A hydraulic disc brake needs the cylinder that closes its housing from below and pushes the disc pack together.

- Datum: the housing's lower rim. The housing has a male M96 × 2 thread, 17 mm long, and a shoulder 21 mm above the rim.
- Piston: a plate 91 mm across and 12 mm thick, with a 40 mm plunger, 14 mm long, under it. The plunger carries the seal.
- The piston's plate starts 3 mm below the rim, to leave travel for wear.
- Oil at up to 100 bar through a G1/4 hose fitting from below. Trapped air must be let out through an M5 bleed screw.
- The brake is lowered through a 104 mm hole with the cylinder on.
- 80 a year.

At 100 bar the 40 mm plunger pushes with 1,257 mm² × 10 MPa = 12.6 kN, and the cylinder has to hand that back to the housing. It screws on like a cap until it meets the shoulder, so the thread carries the force and no ring of bolts takes up room.

It is 103.5 mm across, to pass the 104 mm hole. That leaves 3.55 mm of wall at the thread's relief, where 12.6 kN over 1,115 mm² is only 11 MPa. The floor works harder. It is 8 mm thick round the 58 mm boss, where 12.6 kN make 69 N per mm of edge; on a lever of 20 mm to the wall that bends it with 69 × 20 × 6 / 8² = 130 MPa at most. C45 turned from bar yields at 275 MPa or more, so it is strong enough, blackened against rust.

Inside, a 92 mm recess takes the piston's plate, which rests on a floor 15 mm below the rim. The 40 mm bore has a chamfered mouth to lead the seal in, and ends 3 mm below the plunger in an oil space.

Air rises to the plunger's end, so the 2 mm bleed hole opens there. Below the floor the outside narrows to a 58 mm boss, long enough for the bleed thread and the G1/4 port.

CAD program (OpenSCAD, mm):

```openscad
// Large cylinder.

$fn = 192;
eps = 0.01;

G14 = 13.16;  // pipe thread G1/4, ISO 228
M5_PITCH = 0.8;

body = 104;
thread = 96;
pitch = 2;
piston_t = 12;
plunger = 40;

WEAR = 3;
PLUNGER_L = 14;
CHAMBER = 3;

// From the housing's rim: the thread's shoulder, the cylinder's floor, the plunger's end and the port.
collar = 9 * pitch + 3;
floor_z = -WEAR - piston_t;
end = floor_z - PLUNGER_L;
port = end - CHAMBER - 12;

r = body / 2 - 0.25;
t = thread / 2;
bore = plunger / 2;
boss = bore + 9;

// The bleed hole opens level with the plunger's end, where the air gathers.
bleed_spot = [0, boss, end - 0.5];

function xy(c) = [c[0], c[1]];
function toward(p, q, d) = p + (q - p) / norm(q - p) * d;

// Revolves corners (r, z) or (r, z, chamfer) about the z axis.
module spin(corners) {
    n = len(corners);
    rotate_extrude()
        polygon([
            for (k = [0 : n - 1])
                let (c = corners[k], p = xy(c))
                each len(c) > 2
                    ? [for (j = [k + n - 1, k + 1]) toward(p, xy(corners[j % n]), c[2])]
                    : [p]
        ]);
}

// Drills from the point at towards -y.
module drill(at, d, depth) {
    translate(at)
        rotate([90, 0, 0])
            translate([0, 0, -eps])
                cylinder(d = d, h = depth + eps);
}

// Blind thread, with the tap drill 2.5 pitches deeper.
module tap(at, size, thread_pitch, depth) {
    drill(at, size, depth);
    drill(at, size - thread_pitch, depth + 2.5 * thread_pitch);
}

// z = 0 is the housing's rim.
module brake_cylinder() {
    difference() {
        spin([
            [G14 / 2, port],
            [boss, port, 1],
            [boss, floor_z - 8],
            [r, floor_z - 8, 1],
            [r, collar, 0.5],
            [t, collar],
            [t, -1],
            [t + 0.2, -1],
            [t + 0.2, -5],
            [t - pitch, -5],
            [t - pitch, floor_z],
            [bore, floor_z, 0.8],
            [bore, end - CHAMBER],
            [G14 / 2, end - CHAMBER]
        ]);
        tap(bleed_spot, 5, M5_PITCH, 5);
        drill(bleed_spot, 2, boss);
    }
}

brake_cylinder();
```
